- Leads cables and hoses from a drag chain to a lathe's moving headstock.
- Datum: the first of two M6 threads in the headstock's vertical front side; the second is 42 to the right.
- The chain's end bracket, 73 wide, hangs under the arm. Its top is 96 above the datum; its two M5 screws are 155 and 175 to the right, 147 in front of the headstock's side.
- Two bundles are to be tied one above the other, 190 to the right and 195 and 219 up, close to the headstock's side.
- The headstock moves 324 mm left and right at up to 32 m/min. Allow 50 N from chain and lines, in any direction.
- The bay's front wall is 243 in front of the headstock's side. Some oil.
- 300 a year.

Three things must meet here: a vertical screw face, a horizontal plate over the chain, and an upright for the ties. One blank of 5 mm S235 gives all three with two bends, one down and one up, so there is no weld to crack under constant reversing.

The flange that goes down is 73 wide and takes the two M6 screws. With 50 N hanging 147 in front, it sees 7.4 N m at the bend, about 24 N/mm². The load also hangs 143 to one side, and that twist adds about 12 N/mm² of shear. Both are low enough for endless cycles.

The plate runs slantwise forward to the chain, with its edge cut off where nothing is carried. The chain's M5 screws go into tapped holes; 5 mm of steel holds them without nuts. At the far end a tongue 65 wide turns up. Three slots, 24 apart, hold the ties for both bundles, which share the middle one.

CAD program (OpenSCAD, mm):

```openscad
// Z1 arm, drawn where it stands in the lathe: x to the right, y to the rear, z up.
// The datum, the first M6 thread in the headstock's side, lies at [2125, 525, 990].

$fn = 96;

BAR_Y = 620;
BAR_Z = 1050;
MAIN_NOSE_X = 1805;  // headstock retracted
DECK_Z = 800;
HOUSING_HALF = 95;
CLEARANCE = 6.6;  // M6
TAPPED = 5;  // M5

LANE = 24;
TIE_SLOT = [10, 4];
ARM_T = 5;
CHAIN_OUTSIDE = [73, 35];
CHAIN_X = 2100;
CHAIN_Y = 378;
CHAIN_RADIUS = 125;
CHAIN_RUN = 170;
Z1_ARM_Z = DECK_Z + 2 * CHAIN_RADIUS + CHAIN_OUTSIDE[1] + 1;

side = BAR_Y - HOUSING_HALF;
bend = 2 * ARM_T;
eps = 0.1;

function arc(x, y, r, from, to) =
    [for (i = [0:24]) let (a = from + (to - from) * i / 24) [x + r * cos(a), y + r * sin(a)]];

// A bent sheet along x, its outside corner at the origin: one leg toward -y, the other up.
// Inside radius: the sheet's thickness.
module folded(width, leg, height, t = ARM_T)
    rotate([90, 0, 90])
        linear_extrude(width)
            polygon(concat(
                [[-leg, 0]],
                arc(-2 * t, 2 * t, 2 * t, -90, 0),
                [[0, height], [-t, height]],
                arc(-2 * t, 2 * t, t, 0, -90),
                [[-leg, t]]
            ));

module plate()
    translate([0, 0, Z1_ARM_Z])
        linear_extrude(ARM_T)
            polygon(concat(
                [[2110, 470], [2262, 338], [2345, 338], [2345, 505]],
                arc(2190, 510, 5, 270, 180),
                [[2185, side - bend], [2110, side - bend]]
            ));

difference() {
    union() {
        plate();

        // Lip down to the housing, 1 short at both ends
        translate([2111, side, Z1_ARM_Z + ARM_T])
            mirror([0, 0, 1])
                folded(73, bend + 5, 112);

        // Upright for the cable ties
        translate([2280, side, Z1_ARM_Z])
            folded(65, side - 495, 1235 - Z1_ARM_Z);
    }

    // Arm screws
    for (x = [320, 362])
        translate([MAIN_NOSE_X + x, side + eps, BAR_Z - 60])
            rotate([90, 0, 0])
                cylinder(d = CLEARANCE, h = ARM_T + 2 * eps);

    // Tapped holes for the drag chain's head
    for (x = [10, 30])
        translate([CHAIN_X + CHAIN_RUN + x, CHAIN_Y, Z1_ARM_Z - eps])
            cylinder(d = TAPPED, h = ARM_T + 2 * eps);

    // Cable tie slots
    for (z = [1185, 1209], s = [-1, 1])
        translate([2315, side - ARM_T / 2, z + s * LANE / 2])
            cube([TIE_SLOT[0], ARM_T + 2 * eps, TIE_SLOT[1]], center = true);
}
```
